- A mechanic's 6 mm hexagon key turns this shaft from the front, to aim a lamp.
- Datum: the mesh point on the shaft's axis; distances forward.
- It drives a PA6-GF30 gear: 20 straight teeth, module 0.9, axis 15 mm away. The shaft leans 4.3° from square to the gear's axis, the way that a right-hand worm needs.
- Rear bearing: a hole 8.2 mm wide toward the gear and 8.45 mm high, for the shaft's lean, in a wall from -12.5 to -9.5 mm.
- Front bearing: a hole likewise 14.2 mm wide and 14.45 mm high, about 45 to 47 mm. The shaft can enter only here, past the gear already in place.
- Behind the rear wall a collar snaps on: 7.44 mm bore, 1.5 mm long, then a 9.2 mm recess, 1.5 mm deep.
- Loads: 100 N of leaning on the key; 0.2 N·m if the drive runs dry.
- The gear must not drive it back under vibration.
- Exposed to spray; 150,000 a year.

Key socket, worm and journals are one acetal moulding, which slides well on the polyamide gear.

The 4.3° lean sets a single-start worm of 0.9 / sin 4.3° = 12 mm pitch diameter. It locks with friction above about 0.07. Its outside is 13.8 mm, so it passes the front bearing, and the thread runs out at the rear so that the shaft can be screwed in past the gear.

A shoulder just ahead of the rear wall takes the 100 N. Even if only the ring inside the thread's root bears, that is 100 / 19 = 5 MPa. Behind the 8 mm journal, a groove 0.3 mm deep and a square barb hold the collar. Total end float is about 0.55 mm.

The socket is 6.15 mm across flats and 7 mm deep, behind a funnel that finds the key. Core pins from both ends hollow the shaft, leaving a 2 mm web between them. The mould parts along the axis.

The part in FreeCAD (millimetres):

```python
"""Worm shaft."""

import FreeCAD as App
import Part
from FreeCAD import Vector
from math import asin, cos, degrees, pi, radians, sin, tan

WALL = 2
LEAST_DRAFT = 0.55
PLAY = 0.2
MODULE = 0.9
PRESSURE = 20
BACKLASH = 0.16
WORM_PITCH_D = 12
LEAD_ANGLE = degrees(asin(MODULE / WORM_PITCH_D))
WORM_LEAD = pi * MODULE / cos(radians(LEAD_ANGLE))
WORM_R, WORM_ROOT_R = WORM_PITCH_D / 2 + MODULE, WORM_PITCH_D / 2 - 1.25 * MODULE
BOX_BACK, WORM_END, HEAD_END, HEAD_L = -12.5, 10.5, 50, 8  # along the worm, from the mesh
JOURNAL_D, SHANK_D, HEAD_D, WORM_BORE, KEY, KEY_DEPTH = 8, 10.5, 14, 4.4, 6.15, 7  # socket for a 6 mm hexagon key, ISO 2936
COLLAR_T = 3
COLLAR_LAND = 1.5
BARB = 0.3
BOX_BACK_T = 3


def turned(profile):
    """A body of revolution from corners (radius, place along the axis, and a fillet if there is one)."""
    points = [Vector(c[0], 0, c[1]) for c in profile]
    edges, last = [], points[0]
    for i in range(1, len(profile)):
        p = points[i]
        if len(profile[i]) == 3:
            fillet = profile[i][2]
            a = (points[i - 1] - p).normalize()
            b = (points[i + 1] - p).normalize()
            half = a.getAngle(b) / 2
            start, end = p + a * (fillet / tan(half)), p + b * (fillet / tan(half))
            middle = p + (a + b).normalize() * (fillet / sin(half) - fillet)
            edges.append(Part.LineSegment(last, start).toShape())
            edges.append(Part.Arc(start, middle, end).toShape())
            last = end
        else:
            edges.append(Part.LineSegment(last, p).toShape())
            last = p
    edges.append(Part.LineSegment(last, points[0]).toShape())
    return Part.Face(Part.Wire(edges)).revolve(Vector(0, 0, 0), Vector(0, 0, 1), 360)


def helix(inner, outer, lead, start, turns):
    """Right-hand turns of a trapezoid about z; inner and outer are (radius, width), centred on z = start at +x."""
    corners = [(inner[0], -inner[1] / 2), (outer[0], -outer[1] / 2), (outer[0], outer[1] / 2), (inner[0], inner[1] / 2)]
    profile = Part.makePolygon([Vector(x, 0, z) for x, z in corners + corners[:1]])
    path = Part.Wire(Part.makeLongHelix(lead, turns * lead, outer[0], 0))
    return path.makePipeShell([profile], True, True).translated(Vector(0, 0, start))


def hexagon(flats, z):
    """A hexagon across flats at height z, with a corner at +x."""
    r = flats / cos(pi / 6) / 2
    points = [Vector(r * cos(k * pi / 3), r * sin(k * pi / 3), z) for k in range(6)]
    return Part.makePolygon(points + points[:1])


def worm_cores():
    """The bore from the rear; and the funnel, the key's socket and the bore from the front."""
    rear, r, web = BOX_BACK - PLAY - COLLAR_T, WORM_BORE / 2, WORM_END + 2
    funnel, bore = HEAD_END - 2, KEY / 2 - 0.2
    depth = HEAD_END - funnel + KEY_DEPTH
    mouth = KEY + 2 * depth * tan(radians(LEAST_DRAFT))
    socket = Part.makeLoft([hexagon(KEY, funnel - KEY_DEPTH), hexagon(mouth, HEAD_END)], True)
    front = turned([(0, web + WALL), (bore - 0.3, web + WALL, 1), (bore, funnel - 1), (HEAD_D / 2 - WALL, HEAD_END), (0, HEAD_END)]).fuse(socket)
    return turned([(0, rear), (r, rear), (r - 0.35, web, 1), (0, web)]), front


def width(r):
    return WORM_LEAD / 2 + BACKLASH / 2 + 2 * (r - WORM_PITCH_D / 2) * tan(radians(PRESSURE))


neck, shoulder, r = BOX_BACK - PLAY, BOX_BACK + BOX_BACK_T + 0.1, JOURNAL_D / 2
barb, head = neck - COLLAR_LAND - 0.25, HEAD_END - HEAD_L
rear_core, front_core = worm_cores()

result = (
    turned([(0, neck - COLLAR_T), (r - BARB - 0.1, neck - COLLAR_T), (r, barb - 0.4), (r, barb), (r - BARB, barb), (r - BARB, neck), (r, neck),
            (r, shoulder), (WORM_ROOT_R + 0.6, shoulder), (WORM_R, shoulder + 1.5), (WORM_R, WORM_END, 0.4), (SHANK_D / 2, WORM_END, 0.8),
            (SHANK_D / 2, head - 2, 1), (HEAD_D / 2, head), (HEAD_D / 2, HEAD_END, 0.5), (0, HEAD_END)])
    .rotated(Vector(0, 0, 0), Vector(0, 0, 1), 180)  # the seam away from the end of the groove
    .cut(helix(*[(r, width(r)) for r in (WORM_ROOT_R, WORM_R + 0.2)], WORM_LEAD, -4 * WORM_LEAD, 7))
    .cut(rear_core)
    .cut(front_core)
)
Part.show(result)
```
